Three electronic units in a petrol-engined aircraft have to be kept from the engine's vibration, which reaches 142 Hz at full speed. Each stands on a flat plywood deck with a soft layer beneath it.

- Ignition module: 44 × 64 mm, 130 g, strapped down.
- Ignition battery: 44 × 72 mm, 145 g, strapped down.
- Autopilot with motion sensors: 82 × 50 mm, 75 g, held by double-sided tape.
- Loads reach 4 g.
- One common part for all three is preferred; six are needed a year.

The smallest footprint sets the size. A pad of 44 × 64 mm matches the ignition module and fits within the battery and, turned a quarter, within the autopilot. One part then does for all three, and none of it sticks out beyond the units.

It is laser cut from 6 mm foam sheet with 3 mm corners, which needs no cutting die for six a year. Both faces are plain, so tape holds on them.

The heaviest unit presses with 0.145 × 9.81 × 4 = 5.7 N at 4 g. Over 2,800 mm² that is 2 kPa, which leaves a soft foam thickness to work. The straps press too: one drawn to 10 N pulls down on both sides of its unit, with 20 N or 7 kPa in all, and that can squash a soft foam flat. Those of the ignition module and battery are therefore closed only until they lie snug, with the pad still close to 6 mm thick. For vibration the lightest unit is the hard case. The pad weakens 142 Hz only if the autopilot bounces on it at less than 142 / √2 = 100 Hz. With 75 g that allows a stiffness of 0.075 × (2π × 100)² = 30,000 N/m, or 30 N/mm, and so a foam with a dynamic modulus below 30 × 6 / 2,800 = 0.06 MPa. At that limit nothing is gained at full speed yet, and at 100 Hz, or 6,000 rpm, the autopilot would shake at its worst. The sheet has to be bought with half of it, a dynamic modulus of at most 0.03 MPa. The pad then has 0.03 × 2,800 / 6 = 14 N/mm, the autopilot bounces at √(14,000 / 0.075) / 2π = 69 Hz, and about 1 / ((142 / 69)² − 1) = 0.3 of the shaking comes through at full speed. Many foam sheets are stiffer and can make the shaking worse. Even this one does so below 69 × √2 = 98 Hz, or 5,900 rpm, and most of all near 4,100 rpm. How much vibration reaches the autopilot has to be measured with the engine running, from idle to full speed.

The model, in CadQuery:

```python
"""Foam pad."""

import cadquery as cq

IGNITION = (44, 64, 20)
PAD = 6

result = (
    cq.Workplane("XY")
    .rect(IGNITION[0], IGNITION[1])
    .extrude(PAD)
    .edges("|Z")
    .fillet(3)
)
```
